Behind a truck's plastic front cover, a green light bar has to be held, and its light kept from spilling inside. 200 a year.

The cover is 3 mm thick and curved: its inner face has a radius of 1,497 mm. It has a window 381 x 41 mm with round ends. The lens, 380 x 40 mm and 6 mm thick, fills the window and is curved alike, its back flush with the cover's inner face.

The LED board is flat, 320 x 24 mm, with three screw holes on its centre line, at the middle and 150 mm to each side. Its front must lie 24 mm behind the cover's inner face at the middle. The screws are 2.9 x 9.5 mm tapping screws, driven from behind. The parts weigh little; vibration and warm LEDs are all it sees.

This part joins a flat board to a curved cover, so its depth changes all along: 24 mm at the middle, about 12 at the ends. A mould nearly 400 mm long wouldn't pay for 200 a year. It is sintered from PA12 and dyed black, which also stops stray light.

A brim 2.5 mm thick follows the R1497 face and reaches 8.5 mm past the window all round, for bonding to the cover. Inside it stands a trough with a 3 mm side wall. Its front edge lies behind the lens's rim, so the lens is bonded to it as well.

The back is a 2.5 mm wall with a 288 x 20 mm opening for the LEDs; the board's edges rest round it. Three bosses, 7 mm across and 11 mm deep with 2.3 mm holes, take the screws. The middle one would float in the opening, so a 4 mm rib ties it to the trough's lower wall.

CAD program (FreeCAD, mm):

```python
"""Bar holder. The board is screwed to its back and shines through the window.

The front looks toward -y. At the middle the cover's inner face lies at y = -379 and the board's front at y = -355; x and z start from the window's centre, z upward.
"""

import FreeCAD as App
import Part
from FreeCAD import Vector

COVER_Y = -382
COVER_T = 3
CROWN_R = 1500
BAR_L = 380
BAR_H = 40
BAR_BOARD = (320, 24)
BAR_SEAT_Y = -355
BAR_SCREWS = (-150, 0, 150)
Y = Vector(0, 1, 0)


def slot(length, height, y, depth):
    """A bar with round ends, from y toward the front."""
    r = height / 2
    x = length / 2 - r
    a, b = Vector(-x, y, -r), Vector(x, y, -r)
    c, d = Vector(x, y, r), Vector(-x, y, r)
    wire = Part.Wire([
        Part.LineSegment(a, b).toShape(),
        Part.Arc(b, Vector(x + r, y, 0), c).toShape(),
        Part.LineSegment(c, d).toShape(),
        Part.Arc(d, Vector(-x - r, y, 0), a).toShape(),
    ])
    return Part.Face(wire).extrude(Y * -depth)


def crown(r):
    """A cylinder about the axis of the cover's curve."""
    return Part.makeCylinder(r, 2 * BAR_H, Vector(0, COVER_Y + CROWN_R, -BAR_H))


wall = 2.5
holder = slot(BAR_L - 6, BAR_H - 4, BAR_SEAT_Y, 40)
brim = slot(BAR_L + 18, BAR_H + 18, BAR_SEAT_Y, 40).cut(crown(CROWN_R - COVER_T - wall))
holder = holder.fuse(brim).removeSplitter()
holder = holder.common(crown(CROWN_R - COVER_T))
holder = holder.cut(slot(BAR_L - 12, BAR_H - 10, BAR_SEAT_Y - wall, 40))

window_l = 2 * BAR_SCREWS[-1] - 12
window_h = BAR_BOARD[1] - 4
window = Part.makeBox(window_l, wall, window_h, Vector(-window_l / 2, BAR_SEAT_Y - wall, -window_h / 2))
window = window.makeFillet(2, [e for e in window.Edges if abs(e.Length - wall) < 1e-6])
holder = holder.cut(window)

posts = [Part.makeCylinder(3.5, 11, Vector(x, BAR_SEAT_Y, 0), Y * -1) for x in BAR_SCREWS]
rib = Part.makeBox(4, 11, BAR_H / 2 - 4, Vector(-2, BAR_SEAT_Y - 11, 4 - BAR_H / 2))
holder = holder.fuse(posts + [rib]).removeSplitter()
for x in BAR_SCREWS:
    holder = holder.cut(Part.makeCylinder(2.3 / 2, 11, Vector(x, BAR_SEAT_Y, 0), Y * -1))

result = holder
Part.show(result)
```
